- Needed: 2,400 a year, two in each wall-mounted voltage stabiliser.
- Job: supports the two heavy leads of a choke, so that a short circuit can't tear them about.
- Datum: inner face of the 2 mm steel back, and the midpoint between the leads. The part is joined permanently to that face.
- The leads run upward, parallel, with axes 12 either side of the middle and 23.5 from the back. They rest on a rubber pad 2 thick, whose top is 19 from the back. Ties must pass underneath.
- The leads' splices end 16 below the middle.
- Load: 10 kA, or 17 kA at the first peak, pushes the leads apart with 2e-7 x 17,000²/0.024 = 2,400 N per metre.
- Room: on one side a circuit board begins 33 from the middle, its underside 10 from the back. On the other the back is flat only from 30 to 43.
- Dry indoor air.

Two leads have to be held 19 mm off a steel sheet, with a way through for ties. A hat-shaped bridge does that with four bends in 12 x 3 flat bar. S235 bends easily and spot-welds to the back.

The bridge is 17 high, which with the 2 mm pad gives the 19 asked for. It is 48 across, and between its bends the top is flat for 36, so both leads lie on the flat. Underneath, 14 mm stay open for the ties.

In a short circuit the leads push apart with equal and opposite forces along the bridge. These largely cancel within the bar, and little is left for the welds.

The feet reach 41 from the middle, so the outer one has 11 mm on the flat sheet between 30 and 43. On the board's side the leg stands 9 clear of the board's edge, and only the foot, 3 thick, passes below it. At 12 wide the bar stays 10 clear of the splices.

The model, in FreeCAD:

```python
"""Lead saddle."""

import FreeCAD as App
import Part
from FreeCAD import Vector

SADDLE_W = 12
SADDLE_T = 3
SADDLE_SPAN = 48
SADDLE_FOOT = 17
LEAD_SADDLE_H = 17


def edges_at(shape, places):
    """Edges whose middles lie at the given (y, z) places on the plane x = 0."""
    middles = [Vector(0, y, z) for y, z in places]
    return [e for e in shape.Edges if any(e.CenterOfMass.isEqual(m, 1e-4) for m in middles)]


height = LEAD_SADDLE_H

inner = SADDLE_SPAN / 2 - SADDLE_T
outer = SADDLE_SPAN / 2
end = outer + SADDLE_FOOT

# Section of the bent sheet with sharp corners: underside, then top side
under = [(-end, 0), (-inner, 0), (-inner, height - SADDLE_T)]
under += [(-y, z) for y, z in under[::-1]]
over = [(-end, SADDLE_T), (-outer, SADDLE_T), (-outer, height)]
over += [(-y, z) for y, z in over[::-1]]
points = [Vector(-SADDLE_W / 2, y, z) for y, z in under + over[::-1]]
section = Part.Face(Part.makePolygon(points + points[:1]))
saddle = section.extrude(Vector(SADDLE_W, 0, 0))

# Inside and outside of the four bends
inside = [(-outer, SADDLE_T), (-inner, height - SADDLE_T), (inner, height - SADDLE_T), (outer, SADDLE_T)]
outside = [(-inner, 0), (-outer, height), (outer, height), (inner, 0)]
saddle = saddle.makeFillet(SADDLE_T, edges_at(saddle, inside))
saddle = saddle.makeFillet(2 * SADDLE_T, edges_at(saddle, outside))

result = saddle
Part.show(result)
```
